- The middle of a toy box's lid. A 25 g toy spider knocks it open from below, with at most 0.16 J.
- Datum: the panel's centre, at mid-thickness.
- Lid beams lie along both long sides, with their near faces 20.1 mm from the centre. Three pins come out of each, at -24, 0 and 24 mm.
- Each pin is 4.7 mm across. Its springy barb opens out 7 mm beyond the joint and needs free space behind it. Its collar, 5.7 mm across, stands 0.7 mm into the panel.
- The box's walls are 88.2 mm apart at the panel's ends.
- The lid is 8 mm thick and lies nearly flush with the rim; its top is seen.
- Owners reuse the panel, so they want 8 mm grid holes in the ends and through the face as well.
- 20,000 a year. Moulds may have four slides at most.

A tray suits this lid: a smooth skin on top, hollow below. The skin is 1.1 mm of ABS, light for the spider to throw open. Two shallow flutes mark the top, and the skin is backed under them so that it stays even.

The pins set the long sides. Each is a rail 7.0 mm deep, and the barb springs open in the hollow behind it. Seven holes per rail cover the three pins and leave spare grid points. The panel is 87.8 mm long, so 0.2 mm stays free at each wall, and 39.8 mm wide.

For reuse, each end has five holes, and four bosses near the corners have holes through the face. In a plain end beam the end holes would stay 4.9 mm wide for all 7.8 mm, 0.8 mm more than in the rails, so the barb would stay squeezed and only friction would hold the pin. So a groove runs behind each row of five, open from below and reaching up to the skin, from 7.0 to 8.0 mm behind the end face. There the barbs spring open, as they do behind the rails. Separate pockets, 5.6 mm wide, would leave a web of only 0.3 mm between the outer ones and the hollow. The grooves reach 18.8 mm from the panel's long centre line, and would break out of an edge at 18.6 mm. Beside the bosses the panel's edge therefore lies at 19.8 mm, which leaves a wall of 1.0 mm.

Hollow, grooves and bosses draw with the injection mould's halves. The edge holes look four ways, so they take four slides, exactly the limit. Coring between these holes keeps the rails from sinking.

The model, in CadQuery:

```python
"""Lid panel."""

import math
import cadquery as cq

PITCH = 8
GAP = 0.1                                # each piece stays so far inside its grid cell
THICK = PITCH - 2 * GAP                  # along a hole
THIN = THICK / 2
DRAFT = 0.6
HOLE = 4.9
CBORE, CBORE_DEEP = 6, 0.8               # takes a pin's collar or barb
POCKET_WIDE = 5
POCKET_CORNER = 0.4
RING = 7.2                               # what the coring leaves round a hole
PANEL_HOLES = 11
PANEL_HALF = PANEL_HOLES * PITCH / 2 - GAP
END_FROM = PANEL_HALF - THICK            # inner face of the end beams, before the groove is cut
BOSS_AT = 4 * PITCH
RAIL_HOLES = 7
RAIL_DEEP = THICK - CBORE_DEEP           # a barb snaps behind the rail
SKIN = 1.1
NECK_OUT = 3.8                           # the panel's edge beside a boss, from the boss's centre
GROOVE_WIDE, GROOVE_OUT = 1, 2.8         # frees the barbs behind the end holes; its end, from the outer hole's centre
FLUTE_LONG, FLUTE_WIDE, FLUTE_DEEP = 72, 2.8, 0.2  # the flutes end over their backing, 0.1 mm short of its ends
BACKING_WIDE, BACKING_HIGH = 5, 0.4      # keeps the skin even under a flute
ROW_POCKET_DEEP = 5.5
SLOPE = math.tan(math.radians(DRAFT))


def pin_hole(long=THICK, bore=HOLE, ends=2):
    """A round hole along z, drafted from its middle and counterbored at the top or at both ends."""
    floor, mouth = long / 2 - CBORE_DEEP, long / 2 + GAP
    top = [(bore / 2 + floor * SLOPE, floor), (CBORE / 2 - CBORE_DEEP * 2 * SLOPE, floor), (CBORE / 2, mouth), (0, mouth)]
    bottom = [(r, -z) for r, z in reversed(top)] if ends == 2 else [(0, -long / 2), (bore / 2, -long / 2)]
    return (
        cq.Workplane("XZ")
        .polyline([(bore / 2, 0), *top, *bottom])
        .close()
        .revolve(360, (0, 0, 0), (0, 1, 0))
    )


def coring():
    """The pocket that is left between the rings round two neighbouring holes."""
    high = POCKET_WIDE / 2
    waist = (PITCH - RING) / 2
    corner = PITCH / 2 - math.sqrt((RING / 2) ** 2 - high**2)
    return (
        cq.Sketch()
        .segment((-corner, -high), (corner, -high))
        .arc((corner, -high), (waist, 0), (corner, high))
        .segment((corner, high), (-corner, high))
        .arc((-corner, high), (-waist, 0), (-corner, -high))
        .assemble()
        .vertices()
        .fillet(POCKET_CORNER)
    )


def edge_holes(count, deep):
    """A row of holes along x, sunk from z = 0 downward, with the coring between them."""
    down = cq.Plane(origin=(0, 0, 0), xDir=(1, 0, 0), normal=(0, 0, -1))
    pocket = cq.Workplane(down).placeSketch(coring()).extrude(ROW_POCKET_DEEP, taper=DRAFT).val()
    hole = pin_hole(deep, ends=1).translate((0, 0, -deep / 2)).val()
    pockets = cq.Workplane("XY").rarray(PITCH, 1, count - 1, 1).eachpoint(lambda loc: pocket.moved(loc))
    holes = cq.Workplane("XY").rarray(PITCH, 1, count, 1).eachpoint(lambda loc: hole.moved(loc))
    return pockets.add(holes)


across = 5

side = across * PITCH / 2 - GAP
boss_out = (across - 1) * PITCH / 2

panel = (
    cq.Workplane("XY")
    .rect(2 * END_FROM + 4, 2 * (boss_out + NECK_OUT))  # runs on into the end beams, to close the grooves' corners
    .extrude(THIN, taper=DRAFT)
    .mirror("XY", union=True)
)
rails = cq.Workplane("XZ").slot2D((RAIL_HOLES - 1) * PITCH + THICK, THICK).extrude(side, both=True)
panel = panel.union(rails)
for x in (END_FROM, -PANEL_HALF):
    end_beam = cq.Workplane("YZ", origin=(x, 0, 0)).slot2D(2 * boss_out + THICK, THICK).extrude(THICK)
    panel = panel.union(end_beam)

cavity = (
    cq.Workplane("XY", origin=(0, 0, -THIN))
    .rect(2 * END_FROM, 2 * (side - RAIL_DEEP))
    .extrude(THICK - SKIN, taper=DRAFT)
)
panel = panel.cut(cavity)
for s in (1, -1):
    groove = (
        cq.Workplane("XY", origin=(s * (PANEL_HALF - RAIL_DEEP - GROOVE_WIDE / 2), 0, -THIN))
        .rect(GROOVE_WIDE, 2 * (boss_out + GROOVE_OUT))
        .extrude(THICK - SKIN, taper=DRAFT)
    )
    panel = panel.cut(groove)

backing = (
    cq.Workplane("XY", origin=(0, 0, THIN - SKIN))
    .rarray(1, 2 * PITCH, 1, across // 2)
    .rect(2 * END_FROM, BACKING_WIDE)
    .extrude(-BACKING_HIGH / 2)
)
flutes = (
    cq.Workplane("XY", origin=(0, 0, THIN))
    .rarray(1, 2 * PITCH, 1, across // 2)
    .rect(FLUTE_LONG, FLUTE_WIDE)
    .extrude(-FLUTE_DEEP)
)
panel = panel.union(backing).cut(flutes)

hub = cq.Workplane("XY").circle(THICK / 2).extrude(THIN, taper=DRAFT).mirror("XY", union=True)
boss_hole = pin_hole()
for x in (-BOSS_AT, BOSS_AT):
    for y in (-boss_out, boss_out):
        panel = panel.union(hub.translate((x, y, 0))).cut(boss_hole.translate((x, y, 0)))

# The four edge faces, each with its number of holes
for count, out, angles in ((RAIL_HOLES, side, (0, 180)), (across, PANEL_HALF, (90, -90))):
    cutter = (
        edge_holes(count, RAIL_DEEP + GAP)
        .rotate((0, 0, 0), (1, 0, 0), -90)
        .translate((0, out, 0))
    )
    for angle in angles:
        panel = panel.cut(cutter.rotate((0, 0, 0), (0, 0, 1), angle))

result = panel
```
